This plate closes the right end of a printer's beam, where the traverse belt is tightened. With heights from the beam's middle and depth forward from its back, the beam's end has M5 threads at depth 5, heights ±26, and depth 24, heights ±62; an M6 belt screw, pulling up to 800 N, passes at depth 22, height 13; a buffer post with an 11 mm M8 stud stands on the inner side at depth 46, height 44, and takes 400 N; a 2 mm cover, its inner face at depth 68, is held by M4 screws at heights ±29.5; and a fixed bar hangs below height −96 on M6 screws at depths 22 and 36, with at most 225 N. In front of that bar, from depth 44 to 60 and equally high, another slides 8 mm each way; 60 plates are made a year.

Five things are fastened here from four directions, so I mill a solid block of 6061, 20 mm thick, and tap it on its faces and edges.

The thickness follows from the threads. The M8 for the buffer post is 12 mm deep and its drill goes to 15.8 mm, which leaves 4 mm of metal. The M6 threads in the foot have 7 mm on each side.

The belt screw presses the plate against the beam. Taken as a bridge over the full 124 mm between the outer M5 screws, it sees 800 × 124 / 4 / 4090 mm³ = 6 MPa. The buffer pushes the other way, 46 mm from the back edge; a single M5 screw 24 mm from that edge would carry 400 × 46 / 24 = 767 N at 54 MPa.

The front edge follows the inside of the cover, which is screwed to it. The foot is flat on the fixed bar as far as depth 40, 1 mm past the front M6 thread, and then rises by 2 mm toward the front, to keep off the sliding bar. A rise from depth 44, right at that bar's back edge, leaves no gap there: a bar that sits 0.1 mm high drags. From depth 40 it leaves 2 × 4 / 22 = 0.36 mm at that edge.

The part in CadQuery (millimetres):

```python
"""Tension end plate.

x = 0 is the middle of its thickness, and the beam lies toward -x. y runs backward and
the plate's back is y = 32, so the depth is 32 - y. z is the height from the beam's middle;
only BEAM_Z and BAR_Z count from the floor.
"""

from math import pi, tan
import cadquery as cq


def grid(w, h, u=0, v=0):
    return [(u + i * w / 2, v + j * h / 2) for i in BOTH for j in BOTH]


BOTH = (-1, 1)
PITCH = {3: 0.5, 4: 0.7, 5: 0.8, 6: 1, 8: 1.25, 10: 1.5, 12: 1.75, 16: 2, 20: 2.5}
CLEAR = {3: 3.4, 4: 4.5, 5: 5.5, 6: 6.6, 8: 9, 10: 11, 16: 17.5}
PULLEY_W = 19
BEAM_Z = 1142
BEAM_HALF = 458
BEAM_H = 136
BEAM_WEB_Y = 22
BEAM_Y1 = 32
BEAM_END_T, BEAM_COVER_Y, BEAM_COVER_T = 20, -38, 2
BEAM_END_SCREWS = [(27, -26), (27, 26), (8, -62), (8, 62)]
BEAM_COVER_SCREWS = grid(2 * BEAM_HALF + BEAM_END_T, 59)
BLOCK_TOP = 30
TRAVERSE_BELT_Z = 13
PULLEY_GAP = 2.5
PULLEY_Y = BEAM_WEB_Y - PULLEY_GAP - PULLEY_W
TAKE_UP_Y = PULLEY_Y + PULLEY_W / 2
SADDLE_Y0 = -20
SADDLE_Y1 = BEAM_WEB_Y - BLOCK_TOP
BUFFER_AT = ((SADDLE_Y0 + SADDLE_Y1) / 2, 44)
STOP_POST_STUD = 11
BAR_Z = 1026
BAR_H = 40
SLIDE_BAR_Y1 = -12
FOOT_RISE_Y = SLIDE_BAR_Y1 + 4  # the foot rises from here, to clear the sliding bar's back edge
BAR_SCREW_YS = (-4, 10)


def drill(mouth, depth, d, centres, both=False):
    """The tool for round holes, going along the normal of the mouth's workplane."""
    return mouth.pushPoints(centres).circle(d / 2).extrude(depth, both=both)


def tap(mouth, depth, m, centres):
    """Blind tapped holes, drilled three pitches deeper than the thread."""
    thread = drill(mouth, depth, m, centres)
    core = drill(mouth, depth + 3 * PITCH[m], round(m - PITCH[m] + 0.01, 1), centres)
    return thread.union(core)


def beam_cover_line(inset):
    """The face of the beam cover, with its edges turned back at 45 degrees."""
    y, z = BEAM_COVER_Y + inset, 40 - inset * tan(pi / 8)
    return [(BEAM_COVER_Y + 8, -z - 8 + inset), (y, -z), (y, z), (BEAM_COVER_Y + 8, z + 8 - inset)]


def beam_end_plate():
    foot, nose = BAR_Z + BAR_H / 2 - BEAM_Z, beam_cover_line(BEAM_COVER_T)
    profile = [
        (BEAM_Y1, BEAM_H / 2),
        (BEAM_Y1, foot),
        (FOOT_RISE_Y, foot),
        (nose[0][0], foot + 2),
        *nose,
        (nose[0][0], BEAM_H / 2),
    ]
    front = cq.Workplane("ZX", origin=(0, nose[1][0], 0))
    bottom = cq.Workplane("XY", origin=(0, 0, foot))
    side = cq.Workplane("YZ", origin=(-BEAM_END_T / 2, 0, 0))
    return (
        cq.Workplane("YZ")
        .polyline(profile)
        .close()
        .extrude(BEAM_END_T / 2, both=True)
        .cut(drill(cq.Workplane("YZ"), BEAM_END_T, CLEAR[5], BEAM_END_SCREWS, both=True))
        .cut(tap(front, 10, 4, [(z, 0) for _, z in BEAM_COVER_SCREWS[:2]]))
        .cut(tap(bottom, 18, 6, [(0, y) for y in BAR_SCREW_YS]))
        .cut(tap(side, STOP_POST_STUD + 1, 8, [BUFFER_AT]))
    )


result = beam_end_plate().cut(
    drill(cq.Workplane("YZ"), BEAM_END_T, CLEAR[6], [(TAKE_UP_Y, TRAVERSE_BELT_Z)], both=True)
)
```
